This block closes the far end of a small linear axis. If the drive runs away, the carriage hits a rubber bumper, and the block has to hold that bumper. It also supports the end of a sheet cover.

Datum: the top of the axis's base plate, and its centre line. The plate is aluminium, 10 mm thick, and can be drilled from below. The bumper is 12 mm across with an M4 stud 6 mm long; its axis lies 35 mm above the plate and 26 mm to one side. The inside of the cover's roof is 44 mm above the plate; its hole for an M4 screw lies 25 mm from the centre line, on the side away from the bumper, and 10 mm from the plate's end. Two guide rails end 1 mm behind the bumper's foot, with 75 mm clear between them. From the bumper's foot to the plate's end there are 16 mm. The drive can push 1,400 N at most. It is sheltered, though a little coolant mist gets in. 60 a year.

A stop like this tips before it shears, so the feet matter most. I mill a plain block from 6061, 64 mm wide, 44 mm high and 12 mm thick, and anodise it black against the mist. The width leaves 5.5 mm to each rail. The height brings its top right under the cover's roof.

Two M5 screws come up through the base plate into threads 14 mm deep, 50 mm apart and in the middle of the thickness. A push of 1,400 N at 35 mm up makes 49 N m. With 6 mm from the screws to the tipping edge, the two must hold 8.2 kN together. The bumper stands almost over one of them, which may take most of that: up to 580 MPa in an M5. So they must be high-strength screws, and a thinner block would make it worse.

The bumper screws into an M4 thread that runs right through. One more M4 hole in the top, 10 mm deep, holds the cover.

The model, in build123d:

```python
"""Traverse end block.

The origin is the middle of its width and height, on the face that carries the bumper. y points up, and the base plate's top is y = -22; z runs through the thickness, away from the carriage.
"""

import math
from build123d import *

SIDES = {-1: "left", 1: "right"}
TRAVERSE = 100
TRAVERSE_PLATE = ((-165, 160), 74, 10)
TRAVERSE_AXIS = 32
CARRIAGE_X = (-22, 15)
BLOCK_HALF = 32
BLOCK_SCREW_Y = 25
TRAVERSE_OVER, BUMPER, BUMPER_AT = 7, (12, 20), (26, 13)  # the carriage's overtravel; the bumper's diameter and length; its place from the block's middle, sideways and up
END_BLOCK = tuple(CARRIAGE_X[0] - TRAVERSE - TRAVERSE_OVER - BUMPER[1] - back for back in (12, 0))
PITCH = {3: 0.5, 4: 0.7, 5: 0.8, 6: 1, 8: 1.25, 10: 1.5, 12: 1.75, 16: 2, 24: 3, 30: 3.5}
CUT = Mode.SUBTRACT
MIDDLE = [(0, 0)]


def at(origin, z=(0, 0, 1), x=(1, 0, 0)):
    return Plane(origin, x_dir=x, z_dir=z).location


def upright(side, x, y, z):
    """Faces +y (side 1) or -y (side -1); its own y runs along z."""
    return at((x, side * y, z), (0, side, 0), (-side, 0, 0))


def block(x, y, z, mode=Mode.ADD):
    """A box between two sizes on each axis; one number reaches as far to both sides."""
    spans = [sorted(v) if isinstance(v, tuple) else (-v, v) for v in (x, y, z)]
    with Locations(tuple((a + b) / 2 for a, b in spans)):
        Box(*(b - a for a, b in spans), mode=mode)


def rounds(points, d, z0, z1, place=Location(), mode=Mode.ADD):
    with Locations(*[place * Pos(u, v, (z0 + z1) / 2) for u, v in points]):
        Cylinder(d / 2, abs(z1 - z0), mode=mode)


def holes(points, d, z0, z1, place=Location()):
    rounds(points, d, z0, z1, place, CUT)


def core_hole(d, pitch):
    return round(d - pitch, 1)


def drills(points, place, z0, *steps):
    """The shapes of stepped holes on one face or several. Each step is a diameter and the height at which it ends."""
    with BuildPart() as drill:
        for d, z1 in steps:
            rounds(MIDDLE, d, z0, z1)
    return [own * Pos(*point) * drill.part for own in (place if isinstance(place, list) else [place]) for point in points]


def stepped_holes(*sizes):
    add(drills(*sizes), mode=CUT)


def tap_steps(d, z0, z1, pitch=None):
    """A blind tapped hole from the face z0, drilled three pitches deeper than its thread."""
    pitch = pitch or PITCH[d]
    return z0, (d, z1), (core_hole(d, pitch), z1 + math.copysign(3 * pitch, z1 - z0))


def taps(points, d, z0, z1, place=Location(), pitch=None):
    stepped_holes(points, place, *tap_steps(d, z0, z1, pitch))


thick = END_BLOCK[1] - END_BLOCK[0]
bore = 0
tapped_through = [BUMPER_AT]
holds_cover = True

foot = TRAVERSE_AXIS - TRAVERSE_PLATE[2]
with BuildPart() as stand:
    block(BLOCK_HALF, foot, (0, thick))
    if bore:
        holes(MIDDLE, bore, 0, thick)
    holes(tapped_through, 4, 0, thick)
    taps([(side * BLOCK_SCREW_Y, thick / 2) for side in SIDES], 5, foot, foot - 14, upright(-1, 0, 0, 0))
    if holds_cover:
        taps([(BLOCK_SCREW_Y, thick / 2)], 4, foot, foot - 10, upright(1, 0, 0, 0))

result = stand.part
```
